- Two drive shafts run one inside the other through a robot's forearm. The inner one would whirl at speed, so a ball bearing steadies it halfway. This part carries that bearing inside the outer shaft.
- Outer shaft: steel tube, 39 mm bore, unmachined inside, about 945 mm long. The part sits near the middle, so it has to be pushed in from an end.
- Bearing: sealed 6804, 20 x 32 x 7 mm, fixed on the inner shaft. It must slide in and out with that shaft.
- The bearing may stand 3 mm either way from its nominal place.
- Relative speed to about 5,600 rpm, when the shafts turn opposite ways, with a light radial load.
- Needed: 400 a year.

Halfway down a narrow tube no screw or shoulder can be reached, so the bush is a ring that is slid in and glued. It is 38.7 mm outside, which leaves 0.15 mm all round for retaining compound in a bore of exactly 39 mm. A precision drawn tube of this size may be 0.2 mm under or over: at 38.8 mm the tightest tube would leave no gap, and the bush would jam. At 38.7 mm the gap is 0.05 to 0.25 mm all round if the bush sits central. Nothing centres it, so in the widest tube it can lie against one side and leave 0.5 mm at the other, and the compound is one that fills 0.5 mm.

The inside is 32.02 mm, a close sliding fit on the bearing. The inner shaft can then be drawn out with its bearing while the bush stays. A press fit would hold the inner shaft in.

The bush is 30 mm long, and the middle 20 mm of its bore is plain, for a 7 mm bearing. That leaves at least 6 mm on each side, twice the 3 mm by which the bearing may be out. The whole length gives the glue a long seat.

It is turned from S355 bar, so it grows with the steel tube as the arm warms. Small lead-ins at the edges wouldn't bring the bearing in blind: they catch it only 0.5 mm off centre, but it can lie 3.5 mm low in the tube and butt against the bush. So a cone 5 mm long at each end opens the bore to 37 mm, and the bush can go in either way round. The cones catch the bearing up to 2.5 mm off centre, and the shafts are put together and drawn apart upright so that it doesn't lie on the tube's wall.

On its way out the bearing must also find the 32.2 mm bore of the outer shaft's rear end piece, where the lead-in catches it only 0.6 mm off centre. The designer of that piece is asked for the same cone at its inner end, 5 mm long and opening to 37 mm.

The part in FreeCAD (millimetres):

```python
"""Steady bush, drawn in its place along the shafts: Z 485 to 515, with the bearing nominally at 496 to 503."""

import FreeCAD as App
import Part
from FreeCAD import Vector

PLAY = 0.04
LEAD = 0.5  # lead-in on turned pieces
BEARING = {"6804": (20, 32, 7)}
J5_TUBE = (45, 3, 95, 1040)  # diameter, wall, and the ends along the forearm
STEADY_D, STEADY_MOUTH = J5_TUBE[0] - 2 * J5_TUBE[1] - 0.3, 36  # it passes a drawn bore 0.2 under size; the lead-in opens the cones' mouths to 37


def spun(profile):
    """A profile of (d, z), revolved about the Z axis."""
    points = [Vector(d / 2, 0, z) for d, z in profile]
    outline = Part.makePolygon(points + points[:1])
    return Part.Face(outline).revolve(Vector(0, 0, 0), Vector(0, 0, 1), 360)


bore = BEARING["6804"][1] + PLAY / 2
outside = [
    (STEADY_D - 2 * LEAD, 485),
    (STEADY_D, 485 + LEAD),
    (STEADY_D, 515 - LEAD),
    (STEADY_D - 2 * LEAD, 515),
]
inside = [  # a cone at each end brings the bearing in
    (STEADY_MOUTH + 2 * LEAD, 485),
    (STEADY_MOUTH, 485 + LEAD),
    (bore, 490),
    (bore, 510),
    (STEADY_MOUTH, 515 - LEAD),
    (STEADY_MOUTH + 2 * LEAD, 515),
]

result = spun(outside + inside[::-1])
Part.show(result)
```
